A 7 mm stainless shaft passes through the side of a pool robot's hull, with a pulley inside and a gear pinion outside. I need the bearing between shaft and hull. It runs flooded in sandy, chlorinated water, and nobody will grease it.

Take the mouth of the hull's sleeve as zero, outward positive.

- The sleeve's bore is 12.0 at the mouth and tapers by 0.55° a side. It opens into the hull at a depth of about 11.
- The pulley's face turns at -15.0 and the pinion's at +2.8.
- The shaft turns at 135 rpm.
- When the wheel jams, the pinion pushes with 60 N at +6.8 and the belt pulls with 60 N at -21. They may act in opposite directions.

Two go in each robot, 60,000 a year.

Water is the only lubricant here, so I choose acetal, which slides on stainless steel without grease. It is injection moulded.

The bushing uses all the length there is: 17.4 mm, from -14.8 to +2.6, with 0.2 mm left to pulley and pinion. Its inner end stands nearly 4 mm out of the sleeve, inside the hull. Length matters because both loads overhang. If they oppose each other, the moment about its middle is 60 × 12.9 + 60 × 14.9 = 1,670 N mm. The bore's lead-ins take 0.8 mm at each end, so 15.8 mm bear. The pressure at the ends is then 6 × 1,670/(7 × 15.8²) = 5.7 MPa. That is acceptable for a jam, not for steady running.

The bore is 7.1 mm. The outside follows the sleeve's taper with 0.06 mm of interference, so it seats tight at the end of the push. That can close the bore to about 7.04 mm, which still runs free.

A 16.8 mm flange, 2.6 mm thick, stops it at the sleeve's mouth and gives the pinion a face to run against. Both bore ends have lead-ins.

The part in FreeCAD (millimetres):

```python
"""Rear bushing. z runs outward from the robot's middle; the sleeve's mouth, the brief's zero, is at 158.2."""

import math
import FreeCAD as App
import Part
from FreeCAD import Vector

JOURNAL_DRAFT = 0.55
PINION_Y = 161
PULLEY_Y = 131.2
PULLEY_WIDTH = 12
REAR_BUSHING_D, REAR_SLEEVE_END = 12, 158.2
HUB_SHAFT_D = 7


def turned(points):
    """A profile of (radius, height), revolved about the z axis."""
    corners = [Vector(r, 0, z) for r, z in points]
    face = Part.Face(Part.makePolygon(corners + corners[:1]))
    return face.revolve(Vector(0, 0, 0), Vector(0, 0, 1), 360)


inner_end, top = PULLEY_Y + PULLEY_WIDTH + 0.2, PINION_Y - 0.2
taper = lambda z: (REAR_SLEEVE_END - z) * math.tan(math.radians(JOURNAL_DRAFT))
bushing = turned([
    (HUB_SHAFT_D / 2 + 0.05, inner_end + 0.8),
    (HUB_SHAFT_D / 2 + 0.45, inner_end),
    (REAR_BUSHING_D / 2 - taper(inner_end) - 0.4, inner_end),
    (REAR_BUSHING_D / 2 + 0.03 - taper(inner_end + 1), inner_end + 1),
    (REAR_BUSHING_D / 2 + 0.03, REAR_SLEEVE_END),
    (8.4, REAR_SLEEVE_END),
    (8.4, top),
    (HUB_SHAFT_D / 2 + 0.45, top),
    (HUB_SHAFT_D / 2 + 0.05, top - 0.8),
])

result = bushing
Part.show(result)
```
